A drone's plastic tank rests on four load cells, by a plastic lug at each. Design the piece between lug and cell. It has to spare the plastic from bending, which would make it creep.

Datum: the cell's M8 thread and its top face, with y along the cell. The live part of that face is 24 mm wide and runs from y −12 to 40. From there on, the cell's fixed end lies 3 mm lower. Touching it would spoil the weighing.

The lug is 32 mm wide and runs from y −16 to 86. The tank sits on its far part. At the M8 screw the lug has a rubber bush, with a steel sleeve of 12 mm outside that needs a hard seat.

Allow 450 N a corner, downward, in a hard pull-up with 80 kg aboard. Leaks and wash water will reach it. 12,000 a year.

The tank presses beyond the end of the live face, so this piece is a short cantilever. With all 450 N at its tip, 46 mm past the support, it carries 20.7 N m.

A flat bar does it: 6 mm thick and 28 wide gives 168 mm³, so 123 MPa, about half of what 6061-T6 yields at. The tip sinks by less than 1 mm, and the fixed end of the cell is 3 mm away, so the weighing stays free.

It runs from y −16 to 86, as long as the lug, so the plastic lies on metal all the way and is only pressed. One 8.5 mm hole takes the M8 screw. The bush's sleeve stands on the metal round it, so the screw clamps steel and aluminium while the lug floats in rubber.

With no bends or threads, it is simply laser-cut from plate, tumbled and coated. The ends are rounded to 8 mm.

The model, in CadQuery:

```python
"""Tank saddle. It carries the lug on the load cell's live end, so that the plastic is only pressed."""

import cadquery as cq

CLEAR = {3: 3.4, 4: 4.5, 5: 5.5, 6: 6.6, 8: 8.5}
LUG_Y = (-16, 86)
SADDLE_T = 6

saddle = (
    cq.Workplane("XY", origin=(0, sum(LUG_Y) / 2, 0))
    .rect(28, LUG_Y[1] - LUG_Y[0])
    .extrude(SADDLE_T)
    .edges("|Z")
    .fillet(8)
    .faces(">Z")
    .workplane(origin=(0, 0, SADDLE_T))
    .hole(CLEAR[8])
)

result = saddle
```
